- Long front wall of a home standby generator's housing, lifted off by hand for service; 20,000 a year.
- Datum: x rearward from the crankshaft's axis, y from mid-length, z up from the base's underside.
- Stands on the base's brim at z = 3. The brim's front edge is x = -326, its ends y = ±596, its corners cut back 54 × 54 mm.
- Four hangers inside, with feet 27 × 38 mm, at (y, z) = (-407, 645), (343, 645), (-338, 100), (403, 96).
- Lid: rim at z = 726, front edge x = -326. Its 12 mm seal needs a land at z = 711 and passes on 500 N from a person leaning. Fingers reach under the edge over the middle 700 mm. A striker tab, 44 mm wide, hangs to z = 708 at x = -296, y = 0.
- Cam lock, Ø19 with 16 mm flats: y = 0, z = 672.
- End panels hang on bushes at x = -234, y = ±579, z = 103 and 614.
- 30 mm lifting bars pass at y = -298 and 318, z = 28.
- Rain.

The wall has to stand in rain, carry the lid's seal and still come off by hand. I use 2 mm 5052 aluminium, which doesn't rust where the powder coat is scratched. It weighs about 1,380 × 708 × 2 × 2.68e-6 = 5.2 kg.

It is cut flat and folded from both ends inward. The 30 mm returns carry the end panels' bushes. The middle 714 mm steps back 14 mm, which makes the finger room under the lid's edge. The ramps beside the step lie between the hangers' feet, so every foot sits on a flat.

Along the top, four flanges fold inward 16 mm as a land for the 12 mm seal. They stop 30 mm either side of the middle, otherwise the striker tab would strike them; it has 8 mm free at each side.

The lock's hole has two flats, so the barrel can't turn with the key. The lifting ports are 38 mm, 4 mm clear round each bar. The sheet is too large to tumble, so its cut edges are brushed before coating.

The part in CadQuery (millimetres):

```python
"""Front wall."""

import cadquery as cq

END_Y = 596
FRONT_X = -326
WALL_T, WALL_TOP = 2, 711
EDGE_BREAK = 0.2  # panels that are too large to tumble have their cut edges brushed so far by hand, before they are coated
OPENING = (-234, 240)  # the end openings, between the walls' returns
RETURN_DEPTH = 30
FRONT_CHAMFER = 54
FRONT_CHAMFER_R = 35
RECESS_X, RECESS_Y, RECESS_RAMP = -312, 357, 30  # the front steps back to leave a grip under the lid
LOCATOR_Y = 579
LOCATOR_Z = (103, 614)
RETURN_SLOT_Z = (65, 655)
TOP_FLANGE_W, RELIEF = 16, (3, 6)  # the lid seal's land on the walls, and the width and depth of its reliefs
FRONT_FLANGES = [sorted((s * a, s * b)) for s in (-1, 1) for a, b in ((30, RECESS_Y - 10), (RECESS_Y + RECESS_RAMP + 10, END_Y - FRONT_CHAMFER - 24))]
LOCK_Z = 672
BASE_T = 3
LIFT_HOLE_Y = (-298, 318)
LIFT_HOLE_Z = 28
LIFT_HOLES, LIFT_PORT_D = [(y, LIFT_HOLE_Z) for y in LIFT_HOLE_Y], 38  # the bars pass both walls, whose ports are plugged afterwards


def cut_edges(body, thickness):
    """Where a sheet's two skins meet its cut faces."""
    sides = {}
    for face in body.faces().vals():
        for edge in face.Edges():
            normal = face.normalAt(edge.positionAt(0.5))
            sides.setdefault(edge.hashCode(), (edge, []))[1].append(normal)
    return [
        edge
        for edge, normals in sides.values()
        if normals[0].dot(normals[-1]) < 0.5 and abs(edge.Length() - thickness) > 1e-4
    ]


def seal_land(wall, x, y0, y1):
    """Folds the top of the wall at x inward, between two reliefs."""
    width, depth = RELIEF
    bend_z = WALL_TOP - depth
    relief = (
        cq.Workplane("YZ", origin=(x - 3, (y0 + y1) / 2, WALL_TOP))
        .rect(y1 - y0 + 2 * width, 2 * depth)
        .extrude(6)
        .edges("|X and <Z")
        .fillet(width / 2)
    )
    flange = (
        cq.Workplane("XZ", origin=(x, y1, 0))
        .polyline([
            (0, bend_z),
            (0, WALL_TOP),
            (TOP_FLANGE_W, WALL_TOP),
            (TOP_FLANGE_W, WALL_TOP - WALL_T),
            (WALL_T, WALL_TOP - WALL_T),
            (WALL_T, bend_z),
        ])
        .close()
        .extrude(y1 - y0)
    )
    mid = (y0 + y1) / 2
    flange = flange.edges(cq.selectors.NearestToPointSelector((x, mid, WALL_TOP))).fillet(2 * WALL_T)
    flange = flange.edges(cq.selectors.NearestToPointSelector((x + WALL_T, mid, WALL_TOP - WALL_T))).fillet(WALL_T)
    return wall.cut(relief).union(flange)


# outer corners of the wall's plan, each with its outside radius
half = [
    (OPENING[0], -END_Y, 2 * WALL_T),
    (FRONT_X + FRONT_CHAMFER, -END_Y, FRONT_CHAMFER_R + WALL_T),
    (FRONT_X, FRONT_CHAMFER - END_Y, FRONT_CHAMFER_R + WALL_T),
    (FRONT_X, -RECESS_Y - RECESS_RAMP, 2 * WALL_T),
    (RECESS_X, -RECESS_Y, WALL_T),
]
plan = half + [(x, -y, r) for x, y, r in half[::-1]]

part = (
    cq.Workplane("XY", origin=(0, 0, BASE_T))
    .polyline([(x, y) for x, y, r in plan])
    .close()
    .extrude(WALL_TOP - BASE_T)
)
for x, y, r in plan:
    part = part.edges(cq.selectors.NearestToPointSelector((x, y, (BASE_T + WALL_TOP) / 2))).fillet(r)
part = part.faces("|Z").shell(-WALL_T)

# the opening between the returns
part = part.cut(
    cq.Workplane("XY", origin=(OPENING[0], 0, 0)).box(4 * WALL_T, 2 * (END_Y - RETURN_DEPTH), 3 * WALL_TOP)
)

for y0, y1 in FRONT_FLANGES:
    part = seal_land(part, RECESS_X if abs(y0) < RECESS_Y else FRONT_X, y0, y1)

# in the two returns: the locators' pilots, and a drain slot beside each
returns = cq.Workplane("YZ", origin=(OPENING[0] - 3, 0, 0))
part = part.cut(
    returns.pushPoints([(s * LOCATOR_Y, z) for s in (-1, 1) for z in LOCATOR_Z]).circle(3.8 / 2).extrude(6)
)
part = part.cut(
    returns.pushPoints([(s * (LOCATOR_Y + 3), z) for s in (-1, 1) for z in RETURN_SLOT_Z])
    .slot2D(10 + 8, 8, 90)
    .extrude(6)
)

part = part.cut(
    cq.Workplane("YZ", origin=(RECESS_X - 1, 0, 0))
    .pushPoints(LIFT_HOLES)
    .circle(LIFT_PORT_D / 2)
    .extrude(WALL_T + 2)
)

# double-D hole of the cam lock
lock = cq.Workplane("YZ", origin=(RECESS_X - 1, 0, LOCK_Z))
part = part.cut(
    lock.circle(9.6).extrude(WALL_T + 2).intersect(lock.rect(16.2, 20).extrude(WALL_T + 2))
)

part = part.newObject(cut_edges(part, WALL_T)).chamfer(EDGE_BREAK)

result = part
```
